An oil cartridge has to ride upright on the front of a loader's carriage, with its distributor hanging directly below. I need the shelf that joins them.

The cartridge is 52 mm across and 62 mm high. It has a G1/4 thread 7 mm long underneath, and its axis is 42 mm in front of the carriage plate. The distributor has the same 7 mm thread on top; its body is 76 mm wide and 36 mm deep. Oil passes from one to the other through your part.

The plate is 20 mm thick. Two M6 x 30 screws come through it from behind, 25 mm either side of the cartridge's axis.

Together the units weigh about 0.4 kg and see 10 m/s². The real load is a fitter's hand: allow 200 N downward at the front edge whenever a cartridge is changed. 120 a year, in oil and coolant mist.

One tapped G1/4 hole does the plumbing: cartridge from above, distributor from below. Their two 7 mm threads need 14 mm, so the shelf is 16 mm thick and they do not meet.

It is 78 mm wide, to cover the distributor, and 72 mm deep, which puts its front edge 4 mm beyond the cartridge.

The thickness also lets the shelf screw on by its back edge, without a bracket. Two M6 threads, 12 mm deep, take the 10 mm of screw that passes the plate. A 200 N push at the front gives 200 x 72 = 14.4 N m. Over the 8 mm from the screws to the lower edge, that is 900 N a screw, which M6 in 6061 carries.

The shelf is milled from plate, with 4 mm corners that do not catch a sleeve. The edge threads are cut in a jig. Anodising stands up to the mist.

CAD program (FreeCAD, mm):

```python
"""Lubricator shelf."""

import FreeCAD as App
import Part
from FreeCAD import Vector

OIL_THREAD = 13.157  # G1/4 of ISO 228
PITCH = {6: 1}
SHELF = (78, 72, 16)
SHELF_R = 4
SHELF_PORT = 42
SHELF_SCREW = 25
SCREW_D = 6
SCREW_DEPTH = 12

length, width, height = SHELF
shelf = Part.makeBox(length, width, height, Vector(-length / 2, -width, 0))
corners = [e for e in shelf.Edges if e.BoundBox.ZLength > height / 2]
shelf = shelf.makeFillet(SHELF_R, corners)

# oil port, through
holes = [Part.makeCylinder(OIL_THREAD / 2, height + 2, Vector(0, -SHELF_PORT, -1))]

# tapped screw holes in the back face, each with its tapping drill running deeper
pitch = PITCH[SCREW_D]
inward = Vector(0, -1, 0)
for x in (-SHELF_SCREW, SHELF_SCREW):
    mouth = Vector(x, 0, height / 2)
    holes.append(Part.makeCylinder(SCREW_D / 2, SCREW_DEPTH, mouth, inward))
    holes.append(Part.makeCylinder((SCREW_D - pitch) / 2, SCREW_DEPTH + 3 * pitch, mouth, inward))

for hole in holes:
    shelf = shelf.cut(hole)

result = shelf.removeSplitter()
Part.show(result)
```
